In a microplate washer, this part holds a thin steel pan down on the deck against a foam ring that pushes it up. From the pan's middle on the deck (x rearward, y left), the pan's opening is 84 x 108 mm with 6 mm corners; its flange is 92.6 x 116.6 mm, with its top 15.5 mm above the deck. The deck has M4 threads at (-31, -69), (36, -69), (29, 69) and (-55.5, 44).

The washing head comes down to 17.5 mm above the deck, a sliding foot passes with its edge at x = -68.5, and a moving plate begins at x = 53. At the end of its travel another foot, 8 mm across, stops against this part at x = -8, y = -63, with up to 26 N. Saline and detergent splash it daily, and 400 are needed a year.

The frame has to clamp a flange all round, stay under the head and serve as a stop. I mill it from acetal, which doesn't rust in saline; 400 a year don't pay for a mould.

The outside is 99 x 126 mm and 17 mm high, which leaves 0.5 mm under the head. A rebate of 93.2 x 117.2 mm takes the flange with 0.3 mm of play a side, and a 1.5 mm lip above it holds the pan down. The walls beside the rebate are 2.9 and 4.4 mm thick. The thicker one faces the foot, and its flat outside lies at y = -63.

Four lugs, 13 mm across and 5 mm high, reach the deck's threads with 4.5 mm holes. They are low, so the screw heads stay below the frame's top. Fillets of 3.2 mm join them to the walls. Rebate, opening and outline are cut from below, then the top and the lugs.

The model, in CadQuery:

```python
"""Trough frame."""

import math
import cadquery as cq

FRAME_SIZE, FRAME_LIP = (99, 126, 17), 1.5
LUGS, LUG_D, LUG_H = [(-31, -69), (36, -69), (29, 69), (-55.5, 44)], 13, 5
TROUGH_SIZE = (84, 108)
TROUGH_R = 6
TROUGH_FLANGE = 4.3
CLEAR = {2.5: 2.9, 3: 3.4, 4: 4.5, 5: 5.5, 6: 6.6}


def rounded_block(length, width, height, radius):
    """A block standing on z = 0 with rounded upright edges."""
    return cq.Workplane("XY").rect(length, width).extrude(height).edges("|Z").fillet(radius)


length, width, height = FRAME_SIZE
rebate = TROUGH_FLANGE + 0.3

frame = rounded_block(length, width, LUG_H, 1.5)
for x, y in LUGS:
    if abs(y) > width / 2:
        root, angle = (x, math.copysign(width / 2, y)), 90
    else:
        root, angle = (math.copysign(length / 2, x), y), 0
    lug = cq.Workplane("XY").center(*root).slot2D(2 * LUG_D - 1, LUG_D, angle).extrude(LUG_H)
    frame = frame.union(lug)
frame = (
    frame.edges("|Z")
    .filter(lambda e: any(abs(math.hypot(e.Center().x - x, e.Center().y - y) - 8.85) < 0.2 for x, y in LUGS))
    .fillet(3.2)
)

frame = (
    frame.union(rounded_block(length, width, height, 1.5))
    .cut(rounded_block(*TROUGH_SIZE, height, TROUGH_R))
    .cut(
        rounded_block(
            TROUGH_SIZE[0] + 2 * rebate, TROUGH_SIZE[1] + 2 * rebate, height - FRAME_LIP, TROUGH_R + rebate
        )
    )
)

holes = cq.Workplane("XY").pushPoints(LUGS).circle(CLEAR[4] / 2).extrude(LUG_H)
result = frame.cut(holes)
```
